Design the clamping plate of a small CNC router, 600 mm long, 250 mm wide, at most 25 mm thick and 6.5 kg, of which 3,000 are needed a year. Measured from the lengthwise centre line, T-slots lie at 12.5, 37.5, 62.5, 87.5 and 112.5 mm to each side, open at both ends, for DIN 508 size 8 nuts (M6, head 13 x 13 x 6 mm, 10 mm high overall) that must stay below the work face while each pulls up with 5,000 N. The plate also carries 500 N at mid-length on end supports with at most 0.3 mm of sag, works in coolant and chips with a face flat within 0.25 mm, and is drilled and tapped M6 from below by its user, who must see where the metal is deep enough for 9 mm of full thread.

Slots that run the full length make this one constant section, so it is extruded in 6063-T6, then milled on both broad faces for flatness and clear anodised against coolant.

The neck is 8.1 mm wide and the chamber 14.5 x 7 mm, which clears the nut's head. Lips 5 mm thick cover the 4 mm that the nut stands above its head. Their root sees about 78 MPa, against a yield of 170.

At 20 mm thick, with an 8 mm web under the slots, the plate sags 0.25 mm and weighs 5.76 kg. At 18 mm it would sag 0.35 mm.

The slot positions leave edge walls of only 5.25 mm. They are the weak spot, with little margin when a nut pulls flush with an end.

Five 90-degree grooves underneath mark every second rib, where the metal is still about 18 mm deep, and centre the drill. Chamfers of 1 mm ease the slot mouths and long edges. Left sharp from the saw, the edges round both ends and at the slot entries would cut fingers that slide nuts in, so they are broken by 0.3 mm after the plate is cut to length, before anodising.

CAD program (build123d, mm):

```python
"""Plate. The finished plate, or the extrusion with milling stock on both broad faces."""

from build123d import *

LENGTH = 600
WIDTH = 250
THICKNESS = 20
EDGE_CHAMFER = 1  # slot mouths and long outer edges
EDGE_BREAK = 0.3  # round both ends and at the slot entries
NUT_HEAD = 13  # wide and long
SLOT_COUNT = 10
SLOT_PITCH = 25
SLOT_DEPTH = 12
NECK_WIDTH = 8.1
CHAMBER_WIDTH = 14.5
LIP_THICKNESS = 5
LIP_RADIUS = 0.5  # lower edge of each lip
CHAMBER_RADIUS = (CHAMBER_WIDTH - NUT_HEAD) / 2  # as large as the nut's head allows
GROOVE_COUNT = SLOT_COUNT // 2
GROOVE_PITCH = 2 * SLOT_PITCH
GROOVE_WIDTH = 4
GROOVE_RADIUS = 1  # at the root
ON_BASE = (Align.CENTER, Align.MIN)
stock = 0

with BuildPart() as plate:
    with BuildSketch(Plane.YZ) as section:
        with Locations((0, THICKNESS / 2)):
            Rectangle(WIDTH, THICKNESS + 2 * stock)

        # T-slots
        with Locations((0, THICKNESS - SLOT_DEPTH)), GridLocations(SLOT_PITCH, 0, SLOT_COUNT, 1):
            RectangleRounded(CHAMBER_WIDTH, SLOT_DEPTH - LIP_THICKNESS, CHAMBER_RADIUS,
                             align=ON_BASE, mode=Mode.SUBTRACT)
            Rectangle(NECK_WIDTH, SLOT_DEPTH + stock, align=ON_BASE, mode=Mode.SUBTRACT)
        lips = section.vertices(Select.LAST).group_by(Axis.Y)[-2]
        fillet(lips, LIP_RADIUS)

        # Eased edges
        bottom, *_, top = section.vertices().group_by(Axis.Y)
        chamfer(bottom + top, EDGE_CHAMFER + stock)

        # Underside grooves
        with Locations((0, -stock)), GridLocations(GROOVE_PITCH, 0, GROOVE_COUNT, 1):
            Triangle(a=GROOVE_WIDTH + 2 * stock, B=45, C=45, align=ON_BASE, mode=Mode.SUBTRACT)
        roots = section.vertices(Select.LAST).group_by(Axis.Y)[-1]
        fillet(roots, GROOVE_RADIUS)
    extrude(amount=LENGTH / 2, both=True)

    # Broken ends, on the finished plate only
    if not stock:
        first, *_, last = plate.edges().group_by(Axis.X)
        chamfer(first + last, EDGE_BREAK)

result = plate.part
```
